This piece carries the electrical inlet out through the side of a robotic hand's base, sealed to IP65. All stations are distances from the base's axis, along the port.

- **Base wall:** M18 x 1 thread from 30.5 to 35.7, then an 18.1 mm bore that flares to 19 at a flat seat at 38.3. The flat is 27.4 mm long along the base's axis but only 23.1 mm wide, since the base is round, 80 mm across. O-ring 15.5 x 1.5. The thread is secured with thread-locking fluid.
- **Inlet:** a panel connector with an M12 x 1 thread 8 mm long behind its hexagon's seat. It stands 13 mm in front of that seat, seals on it with its own ring under the hexagon, and is tightened with a 14 mm socket wrench. Its wires leave at the back.
- **Protective cap:** 32 mm outside, rim at 52.3, 27.1 mm seal bore, M27 x 1 thread from 54.9 to 58.6, inner floor at 60.6. O-ring 24.5 x 1.5.

Cables are plugged in and out by hand. 120 a year.

Everything here is round and coaxial, so it is turned and threaded from 6061-T6 bar in two chuckings and anodised black.

The cap's floor at 60.6 fixes the inlet's place. With its seat at 47, the inlet's front ends at 60.0, which leaves 0.6 mm. A recess 21.5 mm across lets the socket wrench reach the hexagon.

Both O-rings lie in grooves beside their threads, 2 mm wide. Roots of 15.8 and 24.8 mm leave 1.15 mm for the 1.5 mm cord, a squeeze of 23%. A 0.6 mm land lies outside each groove. The flares of the bores are 0.8 mm long and reach 0.2 mm over the grooves, but each ring touches its bore further in.

The M12 thread runs from 47 down to 38 and stops short of the inner groove, which ends at 37.7. Behind it the bore is 11 mm, so 2.4 mm of wall stays under that groove, and the wires pass. Under the outer groove the wall is 1.65 mm.

A 27 mm neck lands on the base's flat at 38.3. It overhangs the flat by 2 mm at each side, where the round base falls away, but a full ring from 19 to 23.1 mm bears. The largest diameter is 31.5 mm, just inside the cap's.

The part in CadQuery (millimetres):

```python
"""Port housing."""

import cadquery as cq

GLAND_DEPTH = 1.15
GLAND_WIDTH = 2
PAD_X = 30.5  # the wall is thick at the port
PORT_STEP = 43
PORT_RISE = 46.5
PORT_GROOVE = 51
CAP_SEAT = 52.3
PORT_SEAT = 38.3  # the flat on the base
PORT_NECK_D = 27
PORT_STEP_D = 30.5
PORT_RING_D = 31.5
PORT_GROOVE_D = 29
PORT_THREAD, CAP_THREAD, FINE_PITCH = 18, 27, 1
PORT_END = 58.6
SEAL_PLAY = 0.1
SEAL_LAND = 0.6
PORT_GLAND, CAP_GLAND = PORT_SEAT - SEAL_LAND - GLAND_WIDTH, CAP_SEAT + SEAL_LAND + GLAND_WIDTH  # where the threads begin
SOCKET_SEAT = 47
SOCKET_THREAD = 12
SOCKET_TAIL = 8
SOCKET_RECESS = 21.5


def turned(*points):
    """A body of revolution about z; the points are (diameter, z)."""
    return (
        cq.Workplane("XZ")
        .polyline([(d / 2, z) for d, z in points])
        .close()
        .revolve(360, (0, 0), (0, 1))
    )


def gland(thread):
    """Root of the thread relief in which an O-ring lies."""
    return thread + SEAL_PLAY - 2 * GLAND_DEPTH


def port_outline():
    inner, outer, edge = PORT_SEAT - SEAL_LAND, CAP_SEAT + SEAL_LAND, 0.6
    return [
        (PORT_THREAD - 2 * edge, PAD_X),
        (PORT_THREAD, PAD_X + edge),
        (PORT_THREAD, PORT_GLAND),
        (gland(PORT_THREAD), PORT_GLAND),
        (gland(PORT_THREAD), inner),
        (PORT_THREAD, inner),
        (PORT_THREAD, PORT_SEAT),
        (PORT_NECK_D, PORT_SEAT),
        (PORT_NECK_D, PORT_STEP),
        (PORT_STEP_D - 2 * edge, PORT_STEP),
        (PORT_STEP_D, PORT_STEP + edge),
        (PORT_STEP_D, PORT_RISE),
        (PORT_RING_D, PORT_RISE + 0.5),
        (PORT_RING_D, PORT_GROOVE - edge),
        (PORT_RING_D - 2 * edge, PORT_GROOVE),
        (PORT_GROOVE_D, PORT_GROOVE),
        (PORT_GROOVE_D, CAP_SEAT),
        (CAP_THREAD, CAP_SEAT),
        (CAP_THREAD, outer),
        (gland(CAP_THREAD), outer),
        (gland(CAP_THREAD), CAP_GLAND),
        (CAP_THREAD, CAP_GLAND),
        (CAP_THREAD, PORT_END - edge),
        (CAP_THREAD - 2 * edge, PORT_END),
    ]


core, tapped = SOCKET_THREAD - FINE_PITCH, SOCKET_SEAT - SOCKET_TAIL - 1
port = turned(
    *port_outline(),
    (SOCKET_RECESS, PORT_END),
    (SOCKET_RECESS, SOCKET_SEAT),
    (SOCKET_THREAD, SOCKET_SEAT),
    (SOCKET_THREAD, tapped),
    (core, tapped),
    (core, PAD_X),
)

result = port
```
